The last pivot of a door closer's arm is an upright pin through a bracket on the frame. Heights are from the bracket's middle. Its two flanges have 8.1 mm holes; their inner faces lie 6.5 mm and their outer faces 8.7 mm above and below. Between them a knuckle with an 8 mm plain bush, 10 mm long, reaches up to 5.3 mm, which leaves 1.2 mm free under the upper flange. The pin must not work its way out, yet a fitter has to remove it upward and put it into another pair of holes. Nothing may stand out below the lower flange by more than a trace. The arm pulls sideways with up to 1.2 kN. 50,000 a year, indoors.

A plain headed pin is quickest to make by cold heading, here from C10C steel, with one groove rolled in afterwards. It is 7.95 mm thick, which runs in the 8 mm bush and passes the flanges. Even as a beam loaded at its middle, with supports 15.2 mm apart, it sees only about 92 MPa.

The 1.2 mm above the knuckle is room for an E-clip 0.9 mm thick. Its groove, 7 mm across and 0.95 wide, starts 5.3 mm up. The clip meets the upper flange if the pin rises and the knuckle if it drops, so it holds the pin both ways; with the clip off, the pin lifts out.

The lower end is chamfered by 0.3 mm to find the holes and lies flush with the lower flange. The head is 10 mm across and 3.8 thick, rounded by 3 mm, and its underside stands about 2.5 mm above the bracket.

The model, in CadQuery:

```python
"""Shoe pin."""

import cadquery as cq

KNUCKLE_H = 11.6
KNUCKLE_LOW = 0.5
SHOE_GRIP = 17.6  # over the drafted flanges, at the pivot
PIVOT_D = 7.95
PIVOT_HEAD = 10
PIVOT_HEAD_T = 3.8
PIVOT_PROUD = 2.5
E_GROOVE = 7
E_SLOT = 0.95
E_CLIP_T = 0.9
E_CLIP_Z = KNUCKLE_H / 2 - KNUCKLE_LOW + 0.05


def pin_blank():
    """The shoe pin before its groove; its plain end lies flush with the lower flange."""
    head = SHOE_GRIP / 2 + PIVOT_PROUD
    return (
        cq.Workplane("XY", origin=(0, 0, -SHOE_GRIP / 2))
        .circle(PIVOT_D / 2)
        .extrude(SHOE_GRIP / 2 + head)
        .union(cq.Workplane("XY", origin=(0, 0, head)).circle(PIVOT_HEAD / 2).extrude(PIVOT_HEAD_T))
        .faces(">Z")
        .edges()
        .fillet(3)
        .faces("<Z")
        .edges()
        .chamfer(0.3)
    )


def make_washer(bore, outside, t):
    return cq.Workplane("XY").circle(outside / 2).circle(bore / 2).extrude(t)


pin = pin_blank().cut(
    make_washer(E_GROOVE, PIVOT_HEAD, E_SLOT).translate((0, 0, E_CLIP_Z + (E_CLIP_T - E_SLOT) / 2))
)

result = pin
```
